For the tilting camera of a toy quadcopter we need 30,000 housing halves a year that run on a fixed pivot pin and let the owner reach the memory card. With the tilt axis as z, the view along -x and the joint with the other half at z 0, this half fills the side toward -z: the pin is 3.9 mm across at its tip and runs from z -11.3 to -15.3, a 26 mm square board, 1.2 thick, has its back at x -14, and its microSD holder opens toward -z at x -13.1, z -19.7; a seated card stands 2.5 mm out of it. The other half brings 3.9 mm screw bosses down to z 1 at (11, -13) and (-9.5, -14) and a 2.2 mm dowel to z -3 at (-9.5, 14); a trim ring's neck of 11.8 mm radius, keyed by a flat at y -11.2, sits in the front wall at x -25, a 1.6 mm lead and a 0.8 mm aerial leave at the top on the joint at x -17.5, a fixed neck 9 mm wide reaches z -4.8 and enters from above through 90° of tilt, and the whole camera weighs about 32 g.

At 32 g the pivot carries under 0.4 N, so ABS can run directly on the pin without a bush. The bearing is a 6.6 mm post with a bore of 4 mm at its bottom, drafted wider toward the mouth.

The card's holder ends at z -19.7, inside a shell of 22.5 mm radius, where a finger could not push the card. It takes a dish sunk 1.5 mm into the wall at that place, with a slot 1.2 mm wide at its bottom, for the finger to follow the card in. The dish has a radius of 10 mm, with 1.2 mm of wall behind it, and reaches to both sides of the card. With only its half from x -13.1 toward +x, the wall would stand at full height on the other side, and a fingertip would rest on it with the seated card still 0.3 mm below. In the full dish the seated card, which ends at z -22.2, stands 1.2 mm above the bottom at z -21.

The screws enter from this side through tubes with their seats at z -1.5. Each tube rises past the joint as a collar 1 mm deep, in which the other half's boss centres. A drafted socket, 2.4 mm at its mouth, takes the dowel. Slotted ribs hold the board, and the seats for ring and neck are open at the joint. Mould pins and a blade form the screw seats and card slot, without slides.

The part in FreeCAD (millimetres):

```python
"""Camera right."""

import math
import FreeCAD as App
import Part
from FreeCAD import Vector

WALL = 1.2
DRAFT = 0.6
GAP = 0.1
SMALL = dict(clear=1.9, head=3.7, boss=3.9, tube=5.7)  # seats of the 1.7 tapping screws
ARM_SEAT_Z = -1.5
CAM_R, CAM_BACK, CAM_FRONT, CAM_ROUND = 22.5, 25, 25, (18, 10)
BEZEL_NECK_R, BEZEL_FLAT = 11.8, 11.2
CAM_SLOT, CAM_SCREWS, CAM_DOWEL = (-5.4, 5.5), ((11, -13), (-9.5, -14)), (-9.5, 14)  # the slot's ends and half width
CAM_LEAD_X, CAM_LEAD = -17.5, (1.4, 2.2)  # lead and aerial leave on the seam; half sizes of their hole
MODULE_X, MODULE_HALF, MODULE_T = -14, 13, 1.2  # camera board
CARD_HOLDER, CARD, CARD_DISH = (1.8, 12.4, 13.5), (1, 11.2, 15), (10, 1.5)  # microSD holder, its room for the card, and the finger's dish (radius, depth)
CARD_Z = CARD_DISH[1] + WALL + GAP - CAM_R  # the holder's mouth lies at the wall
SERVO_Z = (-10, 7)
PIVOT_D = 4
CUP_Z = SERVO_Z[0] - GAP - WALL


def taper(root, tip, draft=DRAFT):
    return abs(tip - root) * math.tan(math.radians(draft))


def rod(x, y, z0, z1, d):
    return Part.makeCylinder(d / 2, z1 - z0, Vector(x, y, z0))


def post(x, y, root, tip, d):
    """A drafted boss or core pin, d across at its tip."""
    return Part.makeCone(d / 2 + taper(root, tip), d / 2, abs(tip - root), Vector(x, y, root), Vector(0, 0, tip - root))


def rib(x0, x1, y0, y1, root, tip):
    """A drafted rib or blade of steel, with these sizes at its tip."""
    sections = []
    for g, z in ((taper(root, tip), root), (0, tip)):
        corners = [Vector(x0 - g, y0 - g, z), Vector(x1 + g, y0 - g, z), Vector(x1 + g, y1 + g, z), Vector(x0 - g, y1 + g, z)]
        sections.append(Part.makePolygon(corners + corners[:1]))
    return Part.makeLoft(sections, True, True)


def within(room, shapes):
    """Bosses and ribs, trimmed to the middle of the wall that they stand on."""
    return [solid for shape in shapes for solid in shape.common(room).Solids]


def capsule(wall=0.0):
    """Half of the camera's body. With a wall: the room inside."""
    x0, x1, r = wall - CAM_FRONT, CAM_BACK - wall, CAM_R - wall
    r1, r0 = CAM_ROUND[0] - wall, CAM_ROUND[1] - wall
    up = Vector(0, 0, 1)
    outline = Part.Wire([
        Part.makeLine(Vector(x0, 0, 0), Vector(x1, 0, 0)),
        Part.makeLine(Vector(x1, 0, 0), Vector(x1, r - r1, 0)),
        Part.makeCircle(r1, Vector(x1 - r1, r - r1, 0), up, 0, 90),
        Part.makeLine(Vector(x1 - r1, r, 0), Vector(x0 + r0, r, 0)),
        Part.makeCircle(r0, Vector(x0 + r0, r - r0, 0), up, 90, 180),
        Part.makeLine(Vector(x0, r - r0, 0), Vector(x0, 0, 0)),
    ])
    return Part.Face(outline).revolve(Vector(0, 0, 0), Vector(-1, 0, 0), 180)


def camera_notches():
    """What is open toward the parting: the slot for the mount, whose ends are the stops, the bezel's seat and the lead's hole."""
    end, half = CAM_SLOT
    neck = Part.makeCylinder(BEZEL_NECK_R + GAP, 3, Vector(-CAM_FRONT - 1, 0, 0), Vector(1, 0, 0))
    seat = neck.common(Part.makeBox(40, 20 + BEZEL_FLAT + GAP, 40, Vector(-40, -BEZEL_FLAT - GAP, -20)))
    lead = rib(CAM_LEAD_X - CAM_LEAD[0], CAM_LEAD_X + CAM_LEAD[0], CAM_R - 4, CAM_R + 1, 1, -CAM_LEAD[1])
    return [rib(end, 40, end, 40, 1, -half), seat, lead]


CARD_X = MODULE_X + CARD_HOLDER[0] / 2


def card_dish(wall=0.0):
    """The hollow in which a finger reaches the card, or with a wall its back."""
    r, depth = CARD_DISH
    dish = Part.makeSphere(r + wall)  # a whole sphere, for both sides of the card
    dish.Placement = App.Placement(Vector(CARD_X, 0, depth - CAM_R - r), App.Rotation(Vector(0, 1, 0), 90))
    return dish


def camera_openings():
    """In the -z half: the screws' seats, and the card's slot in its dish."""
    cuts = [c for x, y in CAM_SCREWS for c in (post(x, y, -CAM_R, ARM_SEAT_Z, SMALL["head"]), rod(x, y, ARM_SEAT_Z, 1, SMALL["clear"]))]
    thick, wide = CARD[0] / 2 + GAP, CARD[1] / 2 + GAP
    return cuts + [card_dish(), rib(CARD_X - thick, CARD_X + thick, -wide, wide, -CAM_R - 1, CARD_Z + 0.5)]


def module_ribs():
    """Two slotted ribs hold the edge of the camera's board."""
    slot = rib(MODULE_X - MODULE_T - GAP, MODULE_X + GAP, -12, 12, 0, -(MODULE_HALF + 1.5 * GAP))
    return [rib(MODULE_X - MODULE_T - 1.6, MODULE_X + 1.6, y - 0.5, y + 0.5, -CAM_R, 2 - MODULE_HALF).cut(slot) for y in (-8.5, 8.5)]


half = capsule().cut(capsule(WALL))
bearing = post(0, 0, -CAM_R, CUP_Z - 0.2, PIVOT_D + 2.6).cut(post(0, 0, CUP_Z, -CAM_R, PIVOT_D))
dowel = post(*CAM_DOWEL, -CAM_R, -0.2, 4.4).cut(post(*CAM_DOWEL, 0, -9, 2.25))
tubes = [post(x, y, -CAM_R, 0, SMALL["tube"]) for x, y in CAM_SCREWS]
inside = within(capsule(WALL / 2), [bearing, card_dish(WALL), dowel] + module_ribs() + tubes)
necks = [post(x, y, 0, 1, SMALL["tube"] - 0.1) for x, y in CAM_SCREWS]
collars = [post(x, y, 1, 2, SMALL["tube"] - 0.1).cut(rod(x, y, 1, 2, SMALL["boss"] + GAP)) for x, y in CAM_SCREWS]  # the other half's bosses centre here
half = half.multiFuse(inside + necks + collars).removeSplitter()
half = half.cut(camera_notches() + camera_openings())

result = half
Part.show(result)
```
